Requirements for the rear lid of a small underwater motor housing, four a year:

- The housing is a plain round bore of 25.2 mm, 30 mm across outside. Its mouth has a lead-in 1.2 mm long.
- The motor's rear face lies 13 mm inside the mouth and is 24.4 mm across. Its terminals stand up to 3 mm behind it, within 9 mm of the axis. The motor is otherwise free to slide back, and the lid must hold it to within 0.5 mm.
- One round lead, 2.5 mm across, leaves on the axis and must be sealed for good.
- A bracket stands against the lid's outer face and keeps it in, so it needs no hold of its own.
- It works under 0.5 m of water and comes out when the motor is changed.

Background: the housing drives one track of a pond crawler, and a leak ruins the motor.

A round plug with an O-ring suits a round bore and pulls out for a motor change. I turn it from PVC because the lead is sealed with potting epoxy, which bonds to PVC far better than to slippery plastics such as acetal.

The spigot is 25.1 mm across. Its groove is 22 mm across and 2.7 mm wide, for a 2 mm cord. The 1.6 mm left to the bore squeezes the ring 20%. The groove starts 1.8 mm in, past the bore's lead-in. A 2.5 mm flange stops the lid on the housing's end.

The spigot is 12.7 mm long, so its end stands 0.3 mm behind the motor. It is hollowed there to a skirt of 21 mm bore and 6.2 mm depth. The skirt meets only the motor's rim and leaves the terminals free.

In the middle, a well 14 mm across and 4 mm deep holds the epoxy round the lead.

The part in FreeCAD (millimetres):

```python
"""Pod lid."""

import FreeCAD as App
import Part
from FreeCAD import Vector

GROOVE_W = 2.7
MOTOR_LEAD = 2.5
POD_D = 30
POD_BORE = 25.2
POD_BACK = 65
MOTOR_L = 52
LID_T, LID_GROOVE_D, LID_GROOVE_Z, LID_WELL_D, LID_WELL_L = 2.5, 22, 1.8, 14, 4
LID_SPIGOT_L, LID_SKIRT_D, LID_SKIRT_L = POD_BACK - MOTOR_L - 0.3, 21, 6.2  # its skirt keeps the motor forward


def turn(profile):
    """An outline in r, z, revolved about z."""
    points = [Vector(x, 0, z) for x, z in profile]
    face = Part.Face(Part.makePolygon(points + points[:1]))
    return face.revolve(Vector(0, 0, 0), Vector(0, 0, 1), 360)


LID_FLOOR_Z = LID_SPIGOT_L - LID_SKIRT_L

r, spigot, groove, skirt, well = POD_D / 2, POD_BORE / 2 - 0.05, LID_GROOVE_D / 2, LID_SKIRT_D / 2, LID_WELL_D / 2
lid = turn([(MOTOR_LEAD / 2, -LID_T), (r - 0.5, -LID_T), (r, 0.5 - LID_T), (r, 0), (spigot, 0), (spigot, LID_GROOVE_Z), (groove, LID_GROOVE_Z), (groove, LID_GROOVE_Z + GROOVE_W), (spigot, LID_GROOVE_Z + GROOVE_W),
            (spigot, LID_SPIGOT_L - 0.5), (spigot - 0.5, LID_SPIGOT_L), (skirt, LID_SPIGOT_L), (skirt, LID_FLOOR_Z), (well, LID_FLOOR_Z), (well, LID_FLOOR_Z - LID_WELL_L), (MOTOR_LEAD / 2, LID_FLOOR_Z - LID_WELL_L)])

result = lid
Part.show(result)
```
